Please design the thumb piece that releases a pipette's tips. It sits at the back of the handle's top, beside the plunger's knob, and slides down 7 mm against a spring.

Distances are from the plunger's axis, heights from a ledge in the handle that must stop the button at the end of its travel. The handle's channel is 14 mm wide and reaches 20.5 mm out from the axis, but only 19 mm below the ledge; above 11 mm the handle's back is open. Inboard, other parts reach out to 10.8 mm, and to 11.5 mm above 29 mm. The knob is 25 mm across and comes down to 34 mm; it must pass without touching.

A 2.5 mm steel rod, knurled at its end and parallel to the axis at 13.8 mm, ends at 24.5 mm when at rest and has to be fixed in the button. Around it a spring, 4 mm outside, pushes up at 17.5 mm. The worst thumb load is 35 N. The button is autoclaved at 121 °C and wiped with ethanol; 5,000 a year.

A thumb pad on a long stem does three jobs here: it pushes the rod, guides itself in the channel and stops on the ledge. The stem's end rests at 7 mm, which sets the travel. It is 13.4 mm wide there and reaches 20.15 mm out, so it keeps 0.3 to 0.4 mm of play in the channel.

The pad is 19.6 mm wide and its top falls away outward, with rounded edges for the thumb. On the inner side it is hollowed to a radius of about 12.9 mm, which clears the 12.5 mm knob by 0.4 mm.

I mould it in PP, which takes steam and ethanol. The stem is open toward the axis and cored to walls of 1.2 to 1.8 mm. Inside stands a boss whose end, at 17.5 mm, seats the spring. Its 2.42 mm hole grips the rod over 7 mm with 0.08 mm of press, and the hole's closed end takes the thumb's push.

The part in CadQuery (millimetres):

```python
"""Ejector button, upright, with the plunger's axis as z and the button toward -x.

z = 0 is the pad's underside, 26 mm above the handle's ledge when at rest.
EJECTOR_TOP, BUTTON, STEM_END and SPRING_TOP are heights from the handle's foot, 78.5 mm below the ledge.
"""

from math import radians, tan
import cadquery as cq

DRAFT = 0.6
SLOPE = tan(radians(DRAFT))
KNOB_D = 25
EJECTOR_D = 2.5
EJECTOR_X = -13.8
EJECTOR_TOP = 103
BUTTON = 104.5
STEM_END = 85.5
SPRING_TOP = 96


def turned(*points):
    """A body of revolution about z from (radius, height) corners."""
    return cq.Workplane("XZ").polyline(points).close().revolve(360, (0, 0, 0), (0, 1, 0))


def peg(d, z0, z1):
    """A drafted round, d across at z0 and narrowing toward z1."""
    return turned((0, z0), (d / 2, z0), (d / 2 - SLOPE * abs(z1 - z0), z1), (0, z1))


def lofted(sections, ruled=False):
    return cq.Workplane(obj=cq.Solid.makeLoft(sections, ruled))


def dee(z, back, end, half):
    """A section on the ejector side: flat at x = -back, round at x = -end."""
    return (
        cq.Workplane("XY", origin=(0, 0, z))
        .moveTo(half - end, -half)
        .lineTo(-back, -half)
        .lineTo(-back, half)
        .lineTo(half - end, half)
        .threePointArc((-end, 0), (half - end, -half))
        .close()
        .val()
    )


def button_pocket():
    return lofted([dee(STEM_END - BUTTON - 1, 5, 18.8, 5.5), dee(4.2, 5, 18.5, 5.25)], True).cut(
        peg(KNOB_D + 3.6, 10, 0)
    )


def make_ejector_button():
    above = (
        cq.Workplane("XZ")
        .moveTo(-5, 8)
        .threePointArc((-15, 7.3), (-24, 2.2))
        .lineTo(-24, 12)
        .lineTo(-5, 12)
        .close()
        .extrude(12, both=True)
    )
    button = lofted([dee(0, 9.5, 22.4, 9.8), dee(9, 9.65, 21.8, 9.4)], True).cut(above)
    button = button.faces(">Z").edges("not >X").fillet(1.6)
    button = button.union(
        lofted([dee(STEM_END - BUTTON, 11.1, 20.15, 6.7), dee(0, 10.9, 20.35, 6.9)], True)
    )
    button = button.cut(button_pocket())
    button = button.union(peg(5.1, 5, SPRING_TOP - BUTTON).translate((EJECTOR_X, 0, 0)))  # the rod's boss
    button = button.cut(peg(KNOB_D + 0.9, 10, 0))
    rod_hole = (
        cq.Workplane("XY", origin=(EJECTOR_X, 0, EJECTOR_TOP - BUTTON))
        .circle(EJECTOR_D / 2 - 0.04)
        .extrude(-10)
    )
    return button.cut(rod_hole)


result = make_ejector_button()
```
